An operating table's leg section hangs lower than its tabletop. Two equal arms, one at each side, carry it from the table's saddle. Design the arm; 120 are needed a year.

Distances are from the saddle's thread nearest the legs, positive toward the feet.

- Saddle edge: 25 thick, three M10 threads in a level line at 0, −90 and −180.
- Leg board edge: 30 thick, flush with the saddle's edge, from 390 to 810. Two M10 threads at 430 and 590, both 97.5 lower than the saddle's.
- The tabletop overhangs the arms. Its underside is 12.5 above the saddle's threads, and it ends at 370.
- Load: a person sits in the middle of the leg board, 1,800 N at 600, shared by both arms.
- Blood and disinfectant reach it.

Both edges are flush, so a flat plate can join them without a bend. I laser-cut it from 12 mm 6061-T6, then drill and anodise it.

The arm runs level under the tabletop, 1 mm below it, drops at an incline near the top's end, and runs on beside the leg board. Each arm carries 900 N. At the first saddle screw that makes 900 × 0.6 = 540 N m. The arm is 70 mm deep there, but the hole lies near the upper edge, where the stress is highest. With the hole taken out, the edge sees about 83 MPa, under a third of the yield strength. Before the drop the depth is 58 mm and the moment 315 N m: 47 MPa.

Behind the first screw the arm tapers to 30 mm, since the screws pass the moment into the saddle. The outline's corners are rounded to 10 mm.

CAD program (build123d, mm):

```python
"""Leg arm. x runs away from the feet and y up; the saddle's thread nearest the legs is at x = -230, y = 747.5."""

from build123d import *

THREAD = {3: (0.5, 2.5, 3.4), 4: (0.7, 3.3, 4.5), 5: (0.8, 4.2, 5.5), 6: (1, 5, 6.6), 8: (1.25, 6.8, 9), 10: (1.5, 8.5, 11), 12: (1.75, 10.2, 13.5), 16: (2, 14, 17.5)}
CAP_HEAD = {3: (5.5, 3, 2.5), 4: (7, 4, 3), 5: (8.5, 5, 4), 6: (10, 6, 5), 8: (13, 8, 6), 10: (16, 10, 8)}  # ISO 4762
HEAD_PLATE, HEAD_PLATE_Z = (300, 280, 20), 715
SADDLE = (400, 500, 25)
LEG_YS, LEG_Z, LEG_T, LEG_ARM_T = (-1040, -620), 635, 30, 12
LEG_ARM_YS, LEG_ARM_DEPTH = (-230, -140, -50), 70
UP = (0, 0, 1)
HIGH = (Align.CENTER, Align.CENTER, Align.MAX)
CUT = Mode.SUBTRACT
HERE = Location()


def spot(x, y, z, way=UP):
    return Location(Plane((x, y, z), z_dir=way))


def on(frames, places):
    return [f * p for f in frames for p in places]


def raised(places, by):
    return on(places, [Pos(0, 0, by)])


def prism(points, depth, at=HERE, r=0, mode=Mode.ADD):
    with BuildSketch(Plane(at)) as plan:
        Polygon(*points, align=None)
        if r:
            fillet(plan.vertices(), r)
    extrude(plan.sketch, depth, dir=Plane(at).z_dir, mode=mode)


def hole(d, depth, places, above=0):
    with Locations(*raised(places, above)):
        Cylinder(d / 2, depth + above, align=HIGH, mode=CUT)


def cleared(m, depth, places, sunk=0, above=0):
    hole(THREAD[m][2], depth, places, above)
    if sunk:
        hole(CAP_HEAD[m][0] + 2, sunk, places)


SADDLE_Z = HEAD_PLATE_Z + HEAD_PLATE[2]
TOP_Z = SADDLE_Z + SADDLE[2]
LEG_ARM_SPOTS = [(y, SADDLE_Z + SADDLE[2] / 2) for y in LEG_ARM_YS] + [(y, LEG_Z + LEG_T / 2) for y in (LEG_YS[1] - 40, LEG_YS[1] - 200)]

top, knee, root, end = TOP_Z - 1, LEG_YS[1], LEG_ARM_YS[0], LEG_ARM_YS[-1] + 22
with BuildPart() as arm:
    prism([(end, top), (knee + 110, top), (knee + 10, LEG_Z + 46), (knee - 225, LEG_Z + 36), (knee - 225, LEG_Z), (knee + 40, LEG_Z), (knee + 140, top - 58), (root, top - LEG_ARM_DEPTH), (end, top - 30)], LEG_ARM_T, r=10)
    cleared(10, LEG_ARM_T, [spot(y, z, LEG_ARM_T) for y, z in LEG_ARM_SPOTS])

result = arm.part
```
